When a 5 kg submersible is winched back into a drone's cage, something must carry it and centre it. Take x from the aircraft's middle toward the tail, and z = 0 as the running surface. Three ribs, 2.5 mm thick, support it from below at x = −229, −137 and 137. A 25 mm round tube crosses the mouth with its axis at x = −242.75 and its crown at z = 0, straight for 133 mm each side of the centre. The submersible slides on two runners, 12 mm wide, 40 mm off centre, which bear from x = −130 to 130 when docked. Docked, its ducts reach 168 mm out at x = −70 and 134 mm at x = 132; it may arrive 25 mm off to either side. An M4 screw at x = 152, y = 4 holds a dock from below. The place is under sea water and must drain; a hard landing doubles the weight. Twenty a year.

Floor and side guides come from one sheet of 1.2 mm 5052-H32, laser-cut and folded, since this alloy bends well and stands sea water. The inside radius is 1.2 mm.

The two ducts set the fences' angle: 9.5° brings them to between 2 and 3.5 mm off both when docked. At the mouth they stand 396 mm apart, about 30 mm clear on each side. They are 65 mm high, with five windows each.

Slots 28 mm wide drain the floor, but a 17 mm strip stays whole under each 12 mm runner once the submersible is centred. When it arrives 25 mm off, the runners cross slots up to 79 mm long, and bridge them, being 260 mm long. The slot rows stop short of the ribs, which leaves metal to weld.

At the mouth a lip reaches 7 mm over the round tube. There the tube has dropped 1.3 mm below its crown, about the sheet's thickness, so the floor lies level with the crown. Between the two stays a groove 5.5 mm long and up to 1.3 mm deep: the runners bridge it, and the taut tether, which rises toward the dock, passes above it.

CAD program (build123d, mm):

```python
"""Slipway. z = 0 is the top of its floor."""

import math
from build123d import *

CLEAR = {3: 3.4, 4: 4.5, 5: 5.5, 6: 6.6}  # clearance holes
END_HOOP_X = 229
HOOP_T = 2.5
SLIP_T = 1.2
MOUTH_X = -END_HOOP_X - HOOP_T / 2
THRESHOLD_R = 75
THRESHOLD_Y = 208
SLIP_END, SLIP_BEND, FENCE_Y, FENCE_ANGLE, FENCE_H = 160, 1.2, 198, 9.5, 65
SLIP_LIP, SLIP_LIP_Y = 7, 162  # it reaches over the round tube's back, level with its crown
SLIP_ROWS, SLIP_LANES, SLIP_SLOT_W = ((-183, 74), (-89, 79), (0, 79), (89, 79)), (17, 62, 96, 130, 164), 28  # rows: middle and length
FENCE_WINDOWS, FENCE_WINDOW = 5, (62, 28, 22)  # length, height, middle over the slipway
KEEL_SCREW = (152, 4)


def polar(r, angle):
    return r * math.cos(math.radians(angle)), r * math.sin(math.radians(angle))


FENCE_WAY = Vector(*polar(1, -FENCE_ANGLE))
FENCE_START = Vector(MOUTH_X, FENCE_Y - SLIP_BEND)  # where the flat ends and the bend begins
FENCE_L = (SLIP_END - MOUTH_X) / FENCE_WAY.X


def slipway_flat():
    """The floor between the two bends, slotted so that the water drains; a strip stays under each runner of the sled."""
    near, far = FENCE_START, FENCE_START + FENCE_WAY * FENCE_L
    with BuildSketch() as flat:
        half = [(far.X, far.Y), (near.X, near.Y), (MOUTH_X, SLIP_LIP_Y), (MOUTH_X - SLIP_LIP, THRESHOLD_Y - THRESHOLD_R)]
        Polygon(*half, *[(x, -y) for x, y in half[::-1]], align=None)
        for x, length in SLIP_ROWS:
            edge = near.Y + (x + length / 2 - near.X) * FENCE_WAY.Y / FENCE_WAY.X
            with Locations(*[(x, s * y) for y in SLIP_LANES for s in (-1, 1) if y + SLIP_SLOT_W / 2 < edge - 3]):
                RectangleRounded(length, SLIP_SLOT_W, 8, mode=Mode.SUBTRACT)
        with Locations(KEEL_SCREW):
            Circle(CLEAR[4] / 2, mode=Mode.SUBTRACT)
    return flat.sketch


def fence_windows():
    """x runs along the fence from the mouth, y up from the top of the floor."""
    with BuildSketch() as windows:
        with Locations((FENCE_L / 2, FENCE_WINDOW[2])), GridLocations(FENCE_L / FENCE_WINDOWS, 0, FENCE_WINDOWS, 1):
            RectangleRounded(*FENCE_WINDOW[:2], 8)
    return windows.sketch


out = Vector(0, 0, 1).cross(FENCE_WAY)
with BuildPart() as fence:
    with BuildSketch(Plane(FENCE_START, x_dir=out, z_dir=FENCE_WAY)):
        with Locations((0, SLIP_BEND)):
            Circle(SLIP_BEND + SLIP_T)
            Circle(SLIP_BEND, mode=Mode.SUBTRACT)
            Rectangle(10, 10, align=(Align.MIN, Align.MAX), mode=Mode.INTERSECT)
        with Locations((SLIP_BEND, SLIP_BEND)):
            Rectangle(SLIP_T, FENCE_H - SLIP_BEND, align=(Align.MIN, Align.MIN))
    extrude(amount=FENCE_L)
    extrude(Plane(FENCE_START, x_dir=FENCE_WAY, z_dir=-out) * fence_windows(), amount=10, both=True, mode=Mode.SUBTRACT)
with BuildPart() as slipway:
    extrude(slipway_flat(), amount=-SLIP_T)
    add(fence.part)
    mirror(fence.part, about=Plane.XZ)

result = slipway.part
```
